Clinics rewire a therapy trigger themselves, so its parts lie in an open-topped box on a table. This is the box's load-bearing body; a 0.5 mm paper covers its outside and turns over the rim.

From the finished box's front left bottom corner (X right, Y back, Z up), it has to hold:
- a pump unit over X 3.5 to 101.5 and Y 4 to 122, whose hose plug, 9 mm thick at the grip and 10.4 mm across its two locking lugs, is pushed in through the rear wall at X = 54.5, Z = 35;
- a breadboard stuck to the rear wall, X 107 to 241, Z 34 to 68, with 25 mm of plugs and wires in front of it;
- in the front wall, a stop switch for an 11 x 7 mm cut-out at X = 119.5, Z = 14.5, a USB lead with a 12 x 11 mm plug at X = 174, Z = 14, and a flat socket 4.6 mm high near X = 209, Z = 54.

The contents weigh 0.5 kg. The finished box may take 280 x 170 x 130 mm. Openings may change from year to year. We need 2,000 a year, for dry rooms.

Openings that change each year rule out a costly mould. I use 2 mm card, cut flat on a steel-rule die and folded: a new opening costs only a new die and a new cut in the paper, and 0.5 kg spread over the floor is a light load for it.

The breadboard ends at X = 241, so the finished box is 245 mm long. At 145 mm deep, the rear wall stands 20 mm behind the pump unit. The walls end at 108.5 mm, which leaves room for the paper to roll over the rim to 110.

The blank is a cross with four walls. Each fold has an outside radius of 4 mm, twice the card's thickness, so that the outer ply is not creased sharply. The long walls run past the ends of the short ones, and the paper is pulled over closed corners.

The hose hole is 12 mm, 1.5 mm clear all round the plug's grip, and 0.8 mm clear of each lug as it passes. The USB opening is 13 x 12 mm and lets the plug through. The socket gets a slot 50 x 5 mm, so it can be shifted sideways. The front cut-outs have 1 mm corners.

CAD program (FreeCAD, mm):

```python
"""Box tray."""

import FreeCAD as App
import Part
from FreeCAD import Vector

UNIT = Vector(52.5, 63, 5)
CASE_SPLIT = 30.0
SOCKET_X = 2.0
BOX_L = 245.0
BOX_W = 145.0
BOX_H = 110.0
BOARD_T = 2.0
PAPER_T = 0.5
WALL_TOP = BOX_H - BOARD_T / 2 - PAPER_T
INSIDE = PAPER_T + BOARD_T
FOLD_R = 2 * BOARD_T  # outside of the folds at the floor
CUT_R = 1.0
FRONT_CUTS = {"stop": (119.5, 14.5, 11.0, 7.0), "usb": (174.0, 14.0, 13.0, 12.0), "slot": (200.0, 54.0, 50.0, 5.0)}  # x, z, wide, high
HOSE_PORT = (UNIT.x + SOCKET_X, UNIT.z + CASE_SPLIT, 12.0)  # x, z, diameter: in line with the air socket


def outline(y, corners):
    """A polygon of (x, z), upright at y."""
    points = [Vector(x, y, z) for x, z in corners]
    return Part.Face(Part.makePolygon(points + points[:1]))


WALLS = [((0, 0), 0, BOX_L), ((BOX_L, 0), 90, BOX_W), ((BOX_L, BOX_W), 180, BOX_L), ((0, BOX_W), 270, BOX_W)]
FOLD_END = PAPER_T + FOLD_R + 0.5


def wall_corners(k):
    """A tray wall above its fold, as (along, up): the long walls cover the ends of the short ones."""
    length, end = WALLS[k][2], INSIDE + 0.3 if k % 2 else 2 * PAPER_T
    half = [(FOLD_END, FOLD_R), (FOLD_END, FOLD_R + 1), (end, FOLD_R + 3), (end, WALL_TOP)]
    return half + [(length - u, z) for u, z in reversed(half)]


def make_box_cuts():
    cuts = []
    for x, z, w, h in FRONT_CUTS.values():
        box = Part.makeBox(w, 4 * INSIDE, h, Vector(x - w / 2, -2 * INSIDE, z - h / 2))
        cuts.append(box.makeFillet(CUT_R, [e for e in box.Edges if e.BoundBox.YLength > INSIDE]))
    cuts.append(Part.makeCylinder(HOSE_PORT[2] / 2, 4 * INSIDE,
                                  Vector(HOSE_PORT[0], BOX_W - 2 * INSIDE, HOSE_PORT[1]), Vector(0, 1, 0)))
    return cuts


edge = PAPER_T + FOLD_R
floor = Part.makeBox(BOX_L - 2 * edge, BOX_W - 2 * FOLD_END, BOARD_T, Vector(edge, FOLD_END, 0))
parts = [Part.makeBox(BOX_L - 2 * FOLD_END, BOX_W - 2 * edge, BOARD_T, Vector(FOLD_END, edge, 0))]
for k, (corner, heading, length) in enumerate(WALLS):
    at = App.Placement(Vector(*corner, 0), App.Rotation(Vector(0, 0, 1), heading))
    section = outline(edge, [(FOLD_END, 0), (length - FOLD_END, 0), (length - FOLD_END, BOARD_T), (FOLD_END, BOARD_T)])
    fold = section.revolve(Vector(0, edge, FOLD_R), Vector(-1, 0, 0), 90)
    wall = outline(PAPER_T, wall_corners(k)).extrude(Vector(0, BOARD_T, 0))
    parts += [s.transformed(at.toMatrix()) for s in (fold, wall)]
tray = floor.multiFuse(parts).removeSplitter()

result = tray.cut(make_box_cuts())
Part.show(result)
```
